We need the floor sheet of a welded machine frame, 12 a year. It closes the frame's bottom against dirt, and two upright lifts of up to 25 kg each stand on it.

Measure x from the left posts' inner face and y from the frame's front. The right posts begin at x = 1100. The sheet lies on three 50 mm square tubes with 5 mm corner radii, at y = 0–50, 310–360 and 700–750. Two more such tubes run from front to rear beside its ends, with their tops level with these and their inner faces at x = 0 and x = 1100. A 50 mm square post stands on the rear tube, centred at x = 550, with a weld round its foot.

Steel pads flush with the tubes' tops lie under the lifts. Each lift is held by M6 screws into its pad, at (442, 182), (498, 182) and (527, 301), and at (757, 182), (813, 182) and (842, 301). Welding may shift the pads by up to 1 mm. The sheet is coated with the frame.

The lifts' weight goes straight through the sheet into the pads, so the sheet only has to close the floor. I take 2 mm S235, which welds to the tubes and is coated with them, and cut it by laser.

It is 1100 mm wide, the full nominal opening. That leaves no allowance, so a frame that has pulled in means dressing one end. The ends also stop level with the side tubes' inner faces, and the tubes' rounded corners leave a slit of about 2 mm there between the posts. That would let dirt in, so both ends are sealed with a bead of polyurethane sealant after coating. Front and rear edges stop 10 mm short of the frame's faces. They still bear on 35 mm of flat tube, and 5 mm of flat is left in front of each edge for the weld.

The rear notch is 62 mm wide, which clears the post by 6 mm on each side for its weld. It starts at y = 699, only 1 mm in front of the post: the rear tube begins only at y = 700, so 6 mm there too would leave a slot 62 × 6 mm open through the floor. I ask the frame's designer to fit the post after the sheet, and to run the front of its weld onto the sheet's edge, which closes the 1 mm. The weld's other three sides hold the post to the tube. In the notch's two front corners, beside the post, the tube's rounded corner leaves a gap of about 3 mm (7.8 − 5), 6 mm wide. A dab of the same sealant closes each after coating. The six screw holes are 8 mm, so an M6 can follow a pad that lies 1 mm off. The edges all round the outline are broken by 0.25 mm, since people reach across them.

The model, in build123d:

```python
"""Base pan."""

from build123d import *

UP = (0, 0, 1)
CUT = Mode.SUBTRACT


def grid(xs, ys):
    return [(x, y) for x in xs for y in ys]


def pair(half, middle=0):
    return (middle - half, middle + half)


tube = 50
tube_corner = 5
frame_width = 1200
frame_depth = 750
panel = 2
edge_break = 0.25  # brushed onto the open edges of sheets that are too large for the tumbler
frame_span = frame_width - 2 * tube
stations = (520, 835)
foot_screws = grid(pair(28), [182]) + [(57, 301)]


def block(xs, ys, zs, mode=Mode.ADD):
    with Locations((min(xs), min(ys), min(zs))):
        Box(abs(xs[1] - xs[0]), abs(ys[1] - ys[0]), abs(zs[1] - zs[0]), align=Align.MIN, mode=mode)


def boss(points, face, d, length, mode=Mode.ADD):
    with Locations(*[Plane(point, z_dir=face) for point in points]):
        Cylinder(d / 2, length, align=(Align.CENTER, Align.CENTER, Align.MIN), mode=mode)


def drill(points, face, d, depth):
    boss(points, -Vector(face), d, depth, CUT)


def outline(plane, points, radius=0):
    with BuildSketch(plane) as sketch:
        Polygon(*points, align=None)
        if sketch.sketch.faces()[0].normal_at().dot(plane.z_dir) < 0:
            Polygon(*reversed(points), align=None, mode=Mode.REPLACE)
        if radius:
            fillet(sketch.vertices(), radius)
    return sketch.sketch


def rounded(plane, us, vs, radius):
    return outline(plane, [(us[0], vs[0]), (us[1], vs[0]), (us[1], vs[1]), (us[0], vs[1])], radius)


def plate(xs, ys, thick, radius=0):
    extrude(rounded(Plane.XY, xs, ys, radius), thick)


def break_edges(edges, size):
    """A size of 0 leaves the blank as it is cut."""
    if size:
        chamfer(edges, size)


def rim(part):
    """A flat piece's outline, on both faces."""
    faces = part.faces().sort_by(Axis.Z)
    return faces[0].outer_wire().edges() + faces[-1].outer_wire().edges()


broken = edge_break

with BuildPart() as part:
    plate((0, frame_span), (2 * tube_corner, frame_depth - 2 * tube_corner), panel, 2)  # both ends are sealed to the side tubes after coating
    block(pair(tube / 2 + 6, frame_span / 2), (frame_depth - tube - 1, frame_depth), (0, panel), CUT)  # clears the centre post's weld at the sides; in front the weld takes in this edge
    drill([(x + dx - tube, y, panel) for x in stations for dx, y in foot_screws], UP, 8, panel)
    break_edges(rim(part), broken)

result = part.part
```
